Behind the tilt axis of a drone's loudspeaker, this cover closes the 82 mm barrel over the servo and amplifier. The barrel's front half ends at the axis, where a 20 mm servo disc and, opposite, a 16 mm bearing boss come out sideways. Two posts inside, 24 mm above and below the centre, end 48 mm behind the axis and take 2.9 mm tapping screws. A cable up to 4.5 mm thick enters on the servo's side, 22 mm behind and 20 mm below the axis. The barrel tilts through 90° between bracket arms 84 mm apart, under a bridge 66 mm from the axis. It must shed rain; 120 a year.

The cover only keeps weather and fingers off the electronics, so a light shell is enough. I print it in PA12 with 2 mm walls.

It continues the barrel at 82 mm across, which leaves 1 mm to each bracket arm, and ends 50 mm behind the axis. As the horn points down, the cover's rear edge swings up under the bridge. A square edge would reach √(50² + 41²) = 64.7 mm and pass the bridge by little more than 1 mm. Rounded to 10 mm, it reaches under 61 mm and clears by 5 mm.

The rear wall lies on the two posts, and two screws through 3.2 mm holes hold everything. At the open end, half-round cuts of 22 and 17 mm fit over the disc and the boss, so the cover slides straight off backwards with the drive still in place. The cable has a 5 mm hole low on its side.

The model, in CadQuery:

```python
"""Horn cover."""

import cadquery as cq

BARREL_R = 41
HORN_WALL = 2
BARREL_BACK = 50
COVER_POST_Z = 24


def barrel_holes():
    """The servo's disc and the idler's boss pass the barrel at its seam."""
    disc = cq.Workplane("XZ", origin=(0, 50, 0)).circle(22 / 2).extrude(20)
    boss = cq.Workplane("XZ", origin=(0, -30, 0)).circle(17 / 2).extrude(20)
    return disc.add(boss).combine()


HORN_LEAD = (22, -20)

r, t = BARREL_R, HORN_WALL
cover = (
    cq.Workplane("XZ")
    .moveTo(0, r - t)
    .lineTo(0, r)
    .lineTo(BARREL_BACK - 10, r)
    .tangentArcPoint((BARREL_BACK, r - 10), relative=False)
    .lineTo(BARREL_BACK, 0)
    .lineTo(BARREL_BACK - t, 0)
    .lineTo(BARREL_BACK - t, r - 10)
    .tangentArcPoint((BARREL_BACK - 10, r - t), relative=False)
    .close()
    .revolve(360, (0, 0, 0), (1, 0, 0))
)
screws = (
    cq.Workplane("YZ", origin=(BARREL_BACK - t, 0, 0))
    .pushPoints([(0, -COVER_POST_Z), (0, COVER_POST_Z)])
    .circle(3.2 / 2)
    .extrude(t)
)
lead = cq.Workplane("XZ", origin=(0, 45, 0)).pushPoints([HORN_LEAD]).circle(5 / 2).extrude(20)

result = cover.cut(screws).cut(lead).cut(barrel_holes())
```
